Each of a roller's two batteries must be held down on its tray. One piece per battery makes 60 a year.

- Battery: 45 kg, 223 mm wide and 215 mm high, with a plastic case.
- It stands on a rubber mat, 10 mm thick when free, which should be squeezed to 8 mm. The mat's rim adds 3 mm on each side of the battery.
- The tray has M10 threads 137.5 mm to each side of the battery's centreline.
- A frame wall stands 180 mm from that centreline.
- The piece crosses the battery 90 mm from its middle; the terminals are 211 mm from the middle, at the same end.
- On rough ground the battery lifts with 0.9 kN: 3 g, less its own weight.
- Damp, with some acid.

I built the squeeze on the mat into the height. Battery and free mat stand 225 mm high. I made the strap 223 mm high inside, so that screwing its feet flat on the tray presses the mat beneath it to 8 mm, and nobody has to judge the tightness. Inside it is 229 mm wide, to pass over the mat's rim.

It is flat bar, 40 x 5 mm S235, with four bends and an 11 mm hole in each foot. Bar needs no cutting to shape, only sawing, bending and drilling. Then it is painted, against damp and acid. The feet end 155.5 mm from the centreline, 24 mm short of the wall. The bends, 7 mm round inside, clear the battery's top edges, which are bevelled by 5 mm.

The weakest place is the foot between screw head and leg. The strap stands 90 mm from the battery's middle, so the lift also presses the terminal end, 166 mm beyond the strap, into the mat. The strap then bears 0.9 x (1 + 90 / 166) = 1.4 kN. Half of that, 0.7 kN, acts on each foot at 12.5 mm: 8.8 N m on 40 x 5² / 6 mm3, or about 53 MPa, against a yield of 235 MPa.

The push of the squeezed mat comes on top, and it sets both the bar's thickness and the mat's rubber. These feet yield at 6.3 kN together; those of a 3 mm bar would yield at 2.1 kN. Rubber of 50 Shore A, squeezed by a fifth, pushes with about 0.4 MPa: 46 kN on 513 x 223 mm, and still 4.6 kN if only ribs on a tenth of that area bear. With the lift's 1.4 kN, even that makes 6.0 kN, and leaves the feet next to no margin.

So I have asked the designer who chooses the mat for one of soft closed-cell sponge rubber, in the same sizes, that pushes with no more than 0.02 MPa when squeezed to 8 mm: 2.3 kN on its whole area. That alone would bend a 3 mm bar. Even with the lift's 1.4 kN added in full, each foot then bears 1.85 kN at 12.5 mm: 23 N m on 40 x 5² / 6 mm3, or about 140 MPa. The push of the mat is still to be tested. As the strap stands 90 mm from the battery's middle, so soft a mat comes down to 8 mm only beneath the strap: to about 7 mm at the terminal end, and hardly below its free 10 mm at the other. Only a strap nearer the middle would press it evenly, and whether to move the tray's threads for that is the lead engineer's choice. The 40 mm width keeps well away from the terminals.

CAD program (CadQuery, mm):

```python
"""Battery strap."""

import cadquery as cq

T3 = 3.04
T5 = 4.76
T6 = 6.35
BEND_R = {T3: 4, T5: 7, T6: 10}
SIDES = (-1, 1)  # left, right
CLEAR = {3: 3.2, 5: 5.5, 6: 6.6, 8: 9, 10: 11, 12: 13.5, 16: 17.5, 20: 22, 24: 25}
STRAP_W, STRAP_T, STRAP_END = 40, 5, 18  # flat bar; the mat's push would bend one of 3
BATTERY = (513, 223, 215)
MAT_SET = 8  # the mat must be of soft sponge rubber, and push with 0.02 MPa at most at this height
MAT_RIM = 3
BATTERY_STRAP = (BATTERY[1] + 2 * MAT_RIM, BATTERY[2] + MAT_SET, 275)


def strap(inside, height, bolts):
    half, foot = inside / 2, bolts / 2 + STRAP_END
    outside, top = half + STRAP_T, height + STRAP_T
    r = BEND_R[T5]

    bar = (
        cq.Workplane("YZ")
        .polyline([
            (-foot, 0), (-half, 0), (-half, height), (half, height), (half, 0), (foot, 0),
            (foot, STRAP_T), (outside, STRAP_T), (outside, top),
            (-outside, top), (-outside, STRAP_T), (-foot, STRAP_T),
        ])
        .close()
        .extrude(STRAP_W / 2, both=True)
    )

    # inner faces of the four bends
    inner = cq.selectors.BoxSelector((-1, -outside - 1, STRAP_T - 1), (1, outside + 1, height + 1))
    bar = bar.edges("|X").edges(inner).fillet(r)

    # outer faces of the four bends, without the ends of the feet
    outer = cq.selectors.BoxSelector((-1, -outside - 1, -1), (1, outside + 1, top + 1))
    bar = bar.edges("|X and (<Z or >Z)").edges(outer).fillet(r + STRAP_T)

    bolt_holes = (
        cq.Workplane("XY")
        .pushPoints([(0, y * bolts / 2) for y in SIDES])
        .circle(CLEAR[10] / 2)
        .extrude(STRAP_T)
    )
    return bar.cut(bolt_holes)


result = strap(*BATTERY_STRAP)
```
